Vacuum pumps and electronics sit on a six-sided plate at the end of a crane boom. They need a cover against rain and knocks.

Datum: the plate's centre, seen from the operator. Its corners are at (±105, ±275) and (±245, 0) mm. Four posts, 150 mm high with M6 threads, stand at (±75, ±243). Two 8 mm steel straps leave through the top, 30 to 38 mm either side of centre, up to 95 mm from the plate. A sponge seal needs 3 mm at the rim and straps.

Devices with 22 mm necks go on the front at (±150, −10), (−95, 55), (80, 165), (80, 95), (−125, 115) and (−85, 165). A stop button goes on the upper right flank at (140, 206), 115 mm from the plate. Two boxes screw on with M5 at x = 0, heights 80, 20, −65 and −125. Their leads enter at 50 and −95.

Every kilogram costs lifting capacity. 120 a year.

At 120 a year a mould would not pay, so the cover is one folded sheet: a six-sided face with six flanges. In 2 mm aluminium 5052, which folds without cracking, it weighs about 2.3 kg. The same cover in steel would weigh nearly three times as much.

The flanges meet edge to edge and are TIG-welded, because open corners would let rain in. The cover is 149 mm deep. On its posts that leaves 3 mm to the plate for the seal.

Two slots in the top flange, 14 mm wide and open to the rim, let it slide on over the straps with 3 mm round each for the seal. Water that still gets in leaves by two 7 mm drains in the bottom flange.

Devices sit in 22.5 mm holes, and the boxes' leads pass through 26 mm ones. Four 6.6 mm holes take the post screws, so the whole cover comes off with four screws.

The part in FreeCAD (millimetres):

```python
"""Unit cover. Lies on its face; x is mirrored, as it is seen from inside. Its six corners are welded shut."""

import FreeCAD as App
import Part
from FreeCAD import Vector
from math import sqrt

SKIN = 2
STRAP_X = 30
STRAP_Y = 45
STRAP_T = 8
HEX_SIDE, HEX_FLAT, HEX_H = 245, 105, 275
PLATE_Y = 50
POST_L = 150
COVER_Y = PLATE_Y - POST_L - SKIN
COVER_POSTS = [(x, z) for x in (-75, 75) for z in (-243, 243)]
GAUGE_AT = (150, -10)
SEAL_GAP = 3
COVER_DEPTH, DRAIN_D, DRAIN_XS = POST_L + SKIN - SEAL_GAP, 7, (-80, 80)
RADIO_Z, PACK_Z, BOX_SCREWS = 50, -95, 30
SUPPLY_AT, DRIVE_AT, METER_AT = (-125, 115), (-85, 165), (80, 95)
BUZZER_ATS = [(-95, 55), (80, 165)]  # alarm buzzers, one for each vacuum pump
HEAD_STOP_UP = 0.75
HEAD_STOP_DEPTH = 37
DEVICE_HOLE = 22.5
CLEAR = {3: 3.4, 4: 4.5, 5: 5.5, 6: 6.6, 8: 9, 10: 11, 12: 13.5, 16: 17.5, 20: 22}
UP = Vector(0, 0, 1)


def outline(*points):
    """A face through points."""
    return Part.Face(Part.makePolygon([*points, points[0]]))


def inset(corners, t):
    """The corners of a closed anticlockwise line moved inwards by t."""
    points = [Vector(x, y, 0) for x, y in corners]
    normals = [UP.cross(b - a).normalize() for a, b in zip(points, points[1:] + points[:1])]
    return [p + (a + b) * (t / (1 + a.dot(b))) for p, a, b in zip(points, normals[-1:] + normals[:-1], normals)]


def block(xs, ys, zs):
    size = [abs(b - a) for a, b in (xs, ys, zs)]
    return Part.makeBox(*size, Vector(min(xs), min(ys), min(zs)))


def rod(d, a, b):
    way = Vector(b) - Vector(a)
    return Part.makeCylinder(d / 2, way.Length, Vector(a), way)


def upright(d, z0, z1, places):
    return [Part.makeCylinder(d / 2, z1 - z0, Vector(x, y, z0)) for x, y in places]


def flange(a, b, height, t):
    """Folds a flange up from a sheet on z = 0. Its outer face stands on a to b, with the sheet to the left."""
    way = b - a
    out = way.cross(UP).normalize()

    def at(x, z):
        return a + out * x + UP * z

    def bend(r):
        return at(r / sqrt(2) - 2 * t, 2 * t - r / sqrt(2))

    section = Part.Wire([
        Part.makeLine(at(0, height), at(0, 2 * t)),
        Part.Arc(at(0, 2 * t), bend(2 * t), at(-2 * t, 0)).toShape(),
        Part.makeLine(at(-2 * t, 0), at(-2 * t, t)),
        Part.Arc(at(-2 * t, t), bend(t), at(-t, 2 * t)).toShape(),
        Part.makeLine(at(-t, 2 * t), at(-t, height)),
        Part.makeLine(at(-t, height), at(0, height)),
    ])
    return Part.Face(section).extrude(way)


def tray(corners, depth, t):
    """A sheet tray with a flange on every side; the corners run anticlockwise round its outside. The flanges meet edge to edge for a corner weld."""
    floor, inside = inset(corners, 2 * t), inset(corners, t)
    sheet = outline(*floor).extrude(UP * t)
    sides = []
    for a, b, p, q in zip(floor, floor[1:] + floor[:1], inside, inside[1:] + inside[:1]):
        way = (b - a).normalize()
        out = way.cross(UP) * (2 * t)
        sides.append(flange(a + out + way * 0.5, b + out - way * 0.5, depth, t))
        p, q = p + way * 0.1 + UP * (2.5 * t), q - way * 0.1 + UP * (2.5 * t)
        sides.append(outline(p, q, q + out * 0.5, p + out * 0.5).extrude(UP * (depth - 2.5 * t)))
    return sheet.multiFuse(sides).removeSplitter()


def pair(at, apart):
    return [(at[0], at[1] + s * apart) for s in (-1, 1)]


def both(at):
    return [(-at[0], at[1]), at]


HEXAGON = [(HEX_FLAT, -HEX_H), (HEX_SIDE, 0), (HEX_FLAT, HEX_H), (-HEX_FLAT, HEX_H), (-HEX_SIDE, 0), (-HEX_FLAT, -HEX_H)]
BOX_SCREW_ATS = pair((0, RADIO_Z), BOX_SCREWS) + pair((0, PACK_Z), BOX_SCREWS)
COVER_DEVICES = [*both(GAUGE_AT), *BUZZER_ATS, METER_AT, SUPPLY_AT, DRIVE_AT]
HEAD_STOP = Vector(HEAD_STOP_UP * (HEX_SIDE - HEX_FLAT) - HEX_SIDE, HEAD_STOP_UP * HEX_H, HEAD_STOP_DEPTH)
HEAD_STOP_OUT = Vector(-HEX_H, HEX_SIDE - HEX_FLAT, 0).normalize()


def strap_slots(margin, proud, top):
    """The room of each strap in the cover's top flange, wider by a margin."""
    return [
        block((s * (STRAP_X - margin), s * (STRAP_X + STRAP_T + margin)), (HEX_H - SKIN - proud, HEX_H + proud), (-STRAP_Y - COVER_Y - margin, top))
        for s in (-1, 1)
    ]


cuts = strap_slots(SEAL_GAP, 1, COVER_DEPTH)
for x in DRAIN_XS:
    cuts.append(rod(DRAIN_D, (x, -HEX_H, COVER_DEPTH / 2), (x, SKIN - HEX_H, COVER_DEPTH / 2)))  # drains
cuts += upright(CLEAR[6], 0, SKIN, COVER_POSTS)
cuts += upright(CLEAR[5], 0, SKIN, BOX_SCREW_ATS)
cuts += upright(DEVICE_HOLE, 0, SKIN, [(-x, z) for x, z in COVER_DEVICES])
cuts += upright(26, 0, SKIN, [(0, RADIO_Z), (0, PACK_Z)])  # leads of the two boxes
cuts.append(rod(DEVICE_HOLE, HEAD_STOP + HEAD_STOP_OUT, HEAD_STOP - HEAD_STOP_OUT * (SKIN + 1)))

result = tray(HEXAGON, COVER_DEPTH, SKIN).cut(cuts).removeSplitter()
Part.show(result)
```
